Two upright cheeks on top of a turning column hold the pins of a lifting arm's two parallel links. Both cheeks are alike. The datum is the upper pin's centre, x along the arm and z up.

- Pins: 25 mm, at z = 0 and z = -165, in line through both cheeks; the links' bearings need 76 mm between the inner faces.
- Foot: a 220 mm square steel plate, top face at z = -310, to which the cheek is permanently joined.
- Ties between the cheeks: a bridge with M8 threads at x = -57, 0 and 57, z = 150, and a spacer with an M8 thread at x = 0, z = -246.
- Load on each cheek: 4.4 kN along x at each pin, in opposite directions, and up to 5.7 kN down at the upper pin. When the arm swings sideways, the pair also takes 1.4 kN m of roll.
- 160 a year.

Both pins must line up through two separate plates, and welding moves plates. The cheeks are laser-cut from 15 mm S235 and welded to the foot, and only then are the pin holes reamed in line. A 1 mm countersink leads each pin in.

The stresses are low. Between the pins, 4.4 kN × 165 mm = 726 N m bends a section 200 mm deep, which gives 7 MPa. The roll puts 1.4 / 0.091 = 15 kN into one cheek. Even if the upper pin's hole took all of it, about 21 kN on 14 × 25 mm is 60 MPa.

The cheek is 200 mm wide and 478 mm high. It uses most of the foot plate's width and gives a long weld. Above the pins it runs up to z = 168 to reach the bridge.

The four tie screws are countersunk, so their heads lie flush outside. The upper corners are rounded to 20 mm.

The part in CadQuery (millimetres):

```python
"""Fork cheek, lying flat with the upper pin's centre at the origin: y is the brief's z, and z runs through the plate, from the inner face at 0 to the outer.
Heights such as PIVOT_Z count from the floor."""

import cadquery as cq

PIVOT_Z = 2150
LINK_GAP = 165
M8_CLEAR = 9
SINK = 2.24  # ISO 10642 head over thread
COLUMN_TOP = 1800
HEAD_T = 20
FORK_Z = COLUMN_TOP + 2 * HEAD_T
CHEEK_W = 200
CHEEK_T = 15
CHEEK_TOP = 2318
CHEEK_R = 20
BRIDGE_Z = 2300
BRIDGE_PITCH = 57
FORK_SPACER_Z = 1904
PIN_D = 25
HOLE_LEAD = 1
LINK_PINS = [(0, 0), (0, -LINK_GAP)]
FORK_SCREWS = [(k * BRIDGE_PITCH, BRIDGE_Z - PIVOT_Z) for k in (-1, 0, 1)] + [(0, FORK_SPACER_Z - PIVOT_Z)]

result = (
    cq.Workplane("XY", origin=(0, FORK_Z - PIVOT_Z, 0))
    .box(CHEEK_W, CHEEK_TOP - FORK_Z, CHEEK_T, centered=(True, False, False))
    .edges("|Z and >Y")
    .fillet(CHEEK_R)
    .faces(">Z")
    .workplane(origin=(0, 0, CHEEK_T))
    .pushPoints(LINK_PINS)
    .cskHole(PIN_D, PIN_D + 2 * HOLE_LEAD, 90)
    .pushPoints(FORK_SCREWS)
    .cskHole(M8_CLEAR, 2 * SINK * 4, 90)
)
```
